Inside a soft drug cone we need a firm end wall that also acts as the seat of its valve. Datum: the end face of the battery that backs this part; "ahead" is towards the cone's tip.

The cone's inside is 7.9 mm across at the datum and narrows by 1.16 mm for each millimetre ahead. It ends 3.8 mm ahead. Its wall is 0.6 mm thick and very soft, 0.4 MPa. Two outlet holes, 0.6 mm across, go through it 0.8 mm ahead of the datum. Your part must shut them until the cone is pressed with more than 0.17 N.

A flat floor, 6.4 mm across, presses the cone in and stops 2.4 mm ahead. The cone's tip, 4.2 mm across outside, turns inward on the way. Leave it room, but little dead volume: at least 35 mm³ of gel has to come out. At the end of the stroke the part bears up to about 1.2 N. It is glued in and touches gel and stomach fluid. We build 50 a year.

The valve needs no moving piece if the soft wall is stretched over a firm flank. The rim is 6.6 mm across and lies 1.7 mm ahead of the battery, where it widens the cone by 0.35 mm on the radius. From there the flank runs back to the cone's own size, 0.4 mm ahead, and covers both holes. Pressing the cone lifts the wall off. The opening force needs a test.

Only the last 0.4 mm is glued, so the glue stays behind the holes. The battery backs the flat rear face and takes the end load.

In front, a dish 4.2 mm across narrows to 1.8 mm over 1.1 mm of depth and receives the tip as it turns in. It leaves 0.6 mm of floor. At full stroke 0.7 mm stays between rim and pressing floor, room for the 0.6 mm wall. The rim's edges have a 0.2 mm radius, because the soft wall bends over them.

I mould it in TPU of 65 Shore A. The mould parts at the flat back, which keeps flash and gate off the flank.

CAD program (CadQuery, mm):

```python
"""Chamber lid. Shuts the drug chamber, fills the room that the cone can't empty, and ends the stroke. It is also the seat of a sleeve valve:
the cone's wall is stretched over its flank, which is to keep both outlet holes shut until the cone is pressed with more than 0.17 N.
z runs from the cone's outer tip to the battery, whose end face, the datum, lies at z = 4.4; "ahead" is towards -z."""

import math
import cadquery as cq

SKIN = 0.6  # the cone's wall, and the lid's floor behind the dish
MAGNET_LENGTH = 4
CELL_HEIGHT, CELL_COUNT, TABS_HEIGHT = 2.1, 2, 0.3
BATTERY_HEIGHT = CELL_COUNT * CELL_HEIGHT + TABS_HEIGHT
CAMERA_Z = 13.4
SOLDER_ROOM, INSULATOR_THICK = 0.4, 0.1
FRONT_MAGNET_Z = CAMERA_Z - SOLDER_ROOM - INSULATOR_THICK - MAGNET_LENGTH
BATTERY_Z = FRONT_MAGNET_Z - BATTERY_HEIGHT
CONE_TIP_D = 4.2
CONE_D = 9.3
CONE_LENGTH = 4.4
CONE_SLOPE = (CONE_D - CONE_TIP_D) / 2 / CONE_LENGTH
CONE_INNER_R = CONE_TIP_D / 2 - SKIN * math.hypot(1, CONE_SLOPE)  # of the wall's inside, run on to the tip
VALVE_Z, VALVE_STRETCH, VALVE_EDGE = 2.7, 0.35, 0.2  # the lid's rim stretches the wall by this on the radius
LID_SEAT_Z = 4  # from here on the lid is glued in
DISH_D, DISH_FLOOR_D = 4.2, 1.8  # in the lid, for the cone's tip as it turns in


def chamber_radius(z):
    return CONE_INNER_R + CONE_SLOPE * z


floor = BATTERY_Z - SKIN
outline = (
    cq.Sketch()
    .polygon([
        (0, floor), (DISH_FLOOR_D / 2, floor), (DISH_D / 2, VALVE_Z), (chamber_radius(VALVE_Z) + VALVE_STRETCH, VALVE_Z),
        (chamber_radius(LID_SEAT_Z), LID_SEAT_Z), (chamber_radius(BATTERY_Z), BATTERY_Z), (0, BATTERY_Z), (0, floor),
    ])
    .vertices("<Y")
    .fillet(VALVE_EDGE)
    .reset()
)
lid = cq.Workplane("XZ").placeSketch(outline).revolve(360, (0, 0, 0), (0, 1, 0))

result = lid
```
